- Turns a front wheel's carrier; one on each side, mirrored. 600 a year, used indoors.
- Datum for the right side: kingpin axis at the carrier's underside; x outward, y forward.
- The underside spans x = −16 to 45, y = ±21. It has M4 threads at x = 18 and 38, y = ±15, and seats for 4 mm dowels at (−10, ±15).
- A 24 mm bearing ends flush there and must be kept in. A 15.5 mm cap passes through its middle.
- Tie rod: M5 bolt at (−27.2, −83.7), ball 9 mm below the datum.
- Drag link, left side only: M5 bolt at the mirror image of (14.0, −52.2), ball 14 mm above the datum, up to 400 N at full lock.
- Stop: with the wheel turned 35.5° clockwise from above, the arm must meet a flat face at x = −85, y = −47 to −37.

A flat arm can be turned over, so one part with both eyes serves left and right; the right side leaves the drag link's eye empty. It is laser-cut from 4 mm 6061-T6. The eyes and dowel holes are drilled and reamed in one jig, because they set the steering angles.

The drag link sits highest above the plate and loads it most. With 400 N at 16 mm from the plate's middle, 6.4 N m bends the 15 mm left beside the hole, at about 160 MPa, which is below yield.

A web joins the two eyes. Its edge is cut so that 6 mm of it lies flat on the stop at 35.5°, which spreads the blow better than a corner would. The 21 mm centre hole passes the cap and still covers the rim of the 24 mm bearing. Four screws clamp the arm; two dowels keep it from shifting under steering loads.

The part in CadQuery (millimetres):

```python
"""Steering arm for the right side; turned over, it serves the left side.

z = 0 is the arm's own underside. Its top, z = 4, lies on the carrier (KNUCKLE in the names) and is the brief's datum.
"""

import math
import cadquery as cq

CLEAR = {3: 3.4, 4: 4.5, 5: 5.5, 6: 6.6}
DOWEL_PRESS = 3.98
WHEELBASE = 586
KINGPIN_X = 162
KNUCKLE_IN = 16
KNUCKLE_OUT = 45
KNUCKLE_W = 42
KINGPIN_SHOULDER = 21
BULKHEAD_Y = 539
BULKHEAD_W = 154
ARM_T, ARM_ANGLE, ARM_END = 4, 18, 10
TIE_R, DRAG_R, DRAG_ANGLE = 88, 54, -15  # the eyes of tie rod and drag link
ARM_SCREWS, ARM_DOWELS = ([(x, y) for x in rows for y in (-15, 15)] for rows in ((18, 38), (-10,)))
LOCK, LOCK_FACE = 35.5, (1, 7)  # at this angle the inner wheel's arm lies flat on the stop (BULKHEAD in the names), so far from the rear edge of its face
ROD_D = 5


def polar(radius, angle):
    return radius * math.cos(math.radians(angle)), radius * math.sin(math.radians(angle))


def turned(x, y, angle):
    c, s = polar(1, angle)
    return x * c - y * s, x * s + y * c


TIE_EYE, DRAG_EYE = polar(TIE_R, -90 - ARM_ANGLE), polar(DRAG_R, -90 - DRAG_ANGLE)  # on the right arm, from its kingpin
LOCK_EDGE = [turned(BULKHEAD_W / 2 - KINGPIN_X, BULKHEAD_Y + y - WHEELBASE, LOCK) for y in LOCK_FACE]

arm = cq.Workplane("XY", origin=(-KNUCKLE_IN, 0, 0)).box(
    KNUCKLE_IN + KNUCKLE_OUT, KNUCKLE_W, ARM_T, centered=(False, True, False)
)
for radius, angle in ((TIE_R, -90 - ARM_ANGLE), (DRAG_R, -90 - DRAG_ANGLE)):
    arm = arm.union(
        cq.Workplane("XY")
        .pushPoints([polar(radius / 2, angle)])
        .slot2D(radius + 2 * ARM_END, 2 * ARM_END, angle)
        .extrude(ARM_T)
    )

# a web between the eyes, out to the stop's face
web = (
    cq.Workplane("XY")
    .polyline([(-KNUCKLE_IN, 0), *reversed(LOCK_EDGE), TIE_EYE, DRAG_EYE, (0, 0)])
    .close()
    .extrude(ARM_T)
)
arm = (
    arm.union(web)
    .edges("|Z")
    .edges(cq.selectors.NearestToPointSelector((KNUCKLE_IN, -KNUCKLE_W / 2, ARM_T / 2)))
    .fillet(ARM_END)
)

result = (
    arm.faces(">Z")
    .workplane(origin=(0, 0, 0))
    .pushPoints([(0, 0)])
    .hole(KINGPIN_SHOULDER)
    .pushPoints(ARM_SCREWS)
    .hole(CLEAR[4])
    .pushPoints([TIE_EYE, DRAG_EYE])
    .hole(ROD_D)  # reamed for the ball bolts
    .pushPoints(ARM_DOWELS)
    .hole(DOWEL_PRESS)
)
```
